- Function: guide a servo's lead out through its case, hold it against pulls, and keep dust out.
- Datum: centre of the lead at the case's outer face; y up, z outwards, millimetres.
- Lead: three round cores of 1.2, one above the other, threaded through before soldering.
- Case wall: 1.0 thick, thinned from behind to 0.3 above y = 1.4, with a notch 2.6 wide whose floor is at y = -2.4. The notch slides up over the fitted grommet.
- A second case piece closes the notch at y = 2.3.
- Behind the wall: a bay 4.4 wide, its corners next to the wall rounded to 1.6.
- Loads: tugs and bending of the lead by hand during installation.
- Dusty wing, -10 to 50 °C.
- 10,000 a year.

The lead needs grip without a clamp, so the notch does the squeezing. The neck is 2.9 mm wide for a 2.6 mm notch. The two walls beside the cores total 1.7 mm and are pressed by 0.3 mm, or 18 %. The neck is 4.8 mm high and is pressed a further 0.1 mm when the case closes. Chamfers of 0.4 mm at its foot let the notch slide on.

The squeeze alone does not hold the lead against a hand tug. With about 5 MPa for the TPE's modulus, 18 % gives 0.9 MPa on at most 3.6 mm² a side. At a friction of 0.5 the two sides hold some 3 N, while a tug can reach 20 N and would draw the cores through to their solder joints. The cores are therefore glued into the passage over its full 5.4 mm, with primer and a thin, flexible instant glue, run in from the keeper's end once they are threaded and set to length. It bridges gaps of about 0.1 mm, so between round cores and flat walls it holds on some 35 of the passage's 46 mm²: 20 N is only 0.6 MPa there.

Such a squeeze needs a soft material, and TPE can be injection moulded in one piece with its 3.6 x 1.2 mm passage.

A keeper 4.3 mm wide and 1.2 mm thick sits behind the wall and reaches 0.7 mm below the notch, so a tug cannot pull the grommet out. The glued cores bring the whole 20 N to it: along the notch's sides and floor that shears about 11 mm² at 1.8 MPa, well under the 5 MPa or so at which such a TPE tears. The cores move out by some 0.8 mm as it gives, so they are soldered with 1 mm of slack behind it. Outside, a flange of 4.4 x 5.8 mm covers the notch and the seam. A tapered boot stands 2 mm further out and spreads the lead's bend.

The model, in CadQuery:

```python
"""Grommet. z = 0 is the case's end face, +z points out along the lead, y is upright."""

import cadquery as cq

CASE_W = 10
EDGE = 0.2
ROOM_R = 1.6
BAY_W = 4.4
END_WALL = 1
CORE_D = 1.2
FLANGE_W, FLANGE_H, FLANGE_T = 4.4, 5.8, 1.2
BOOT_W, BOOT_H, BOOT_L, BOOT_TAPER, GROMMET_R = 3.4, 5, 2, 0.2, 0.8
GROMMET_NECK_H = 4.8
KEEPER_T = 1.2
KEEPER_DROP = 0.7
GROMMET_NECK_W, NECK_LEAD_IN = 2.9, 0.4  # the notch squeezes its two walls by 18 % onto the lead
SEAM_W, SEAM_H = 0.2, 0.06  # the ridge along the mould's parting

flange = (
    cq.Workplane("XY")
    .rect(FLANGE_W, FLANGE_H)
    .extrude(FLANGE_T)
    .edges("|Z")
    .fillet(GROMMET_R)
    .faces(">Z")
    .edges()
    .fillet(0.3)
)

boot_base, boot_end = (
    cq.Sketch().rect(BOOT_W - less, BOOT_H - less).vertices().fillet(GROMMET_R).reset()
    for less in (0, 2 * BOOT_TAPER)
)
boot = (
    cq.Workplane("XY", origin=(0, 0, FLANGE_T))
    .placeSketch(boot_base, boot_end.moved(cq.Location(cq.Vector(0, 0, BOOT_L))))
    .loft(ruled=True)
    .faces(">Z")
    .edges()
    .fillet(EDGE)
)

ridge = [(FLANGE_H / 2 + SEAM_H, 0), (FLANGE_H / 2 + SEAM_H, FLANGE_T - EDGE), (BOOT_H / 2 + SEAM_H, FLANGE_T + EDGE),
         (BOOT_H / 2 - BOOT_TAPER + SEAM_H, FLANGE_T + BOOT_L - EDGE)]
seam = (
    cq.Workplane("YZ")
    .polyline(ridge + [(-y, z) for y, z in ridge[::-1]])
    .close()
    .extrude(SEAM_W / 2, both=True)
)

# neck in the case wall's notch, and the keeper behind the wall
neck = (
    cq.Workplane("XY")
    .rect(GROMMET_NECK_W, GROMMET_NECK_H)
    .extrude(-END_WALL - KEEPER_T)
    .edges("|Z and <Y")
    .chamfer(NECK_LEAD_IN)
)
keeper = (
    cq.Workplane("XZ", origin=(0, GROMMET_NECK_H / 2, -END_WALL - BAY_W / 2))
    .rect(BAY_W, BAY_W)
    .extrude(GROMMET_NECK_H + KEEPER_DROP)
    .edges("|Y")
    .fillet(ROOM_R)
    .intersect(
        cq.Workplane("XY", origin=(0, 0, -END_WALL - KEEPER_T / 2)).box(2 * BAY_W, 2 * FLANGE_H, KEEPER_T)
    )
)

# the cores are glued in over the whole length
cores = cq.Workplane("XY").slot2D(3 * CORE_D, CORE_D, 90).extrude(CASE_W, both=True)

result = flange.union(boot).union(seam).union(neck).union(keeper).cut(cores)
```
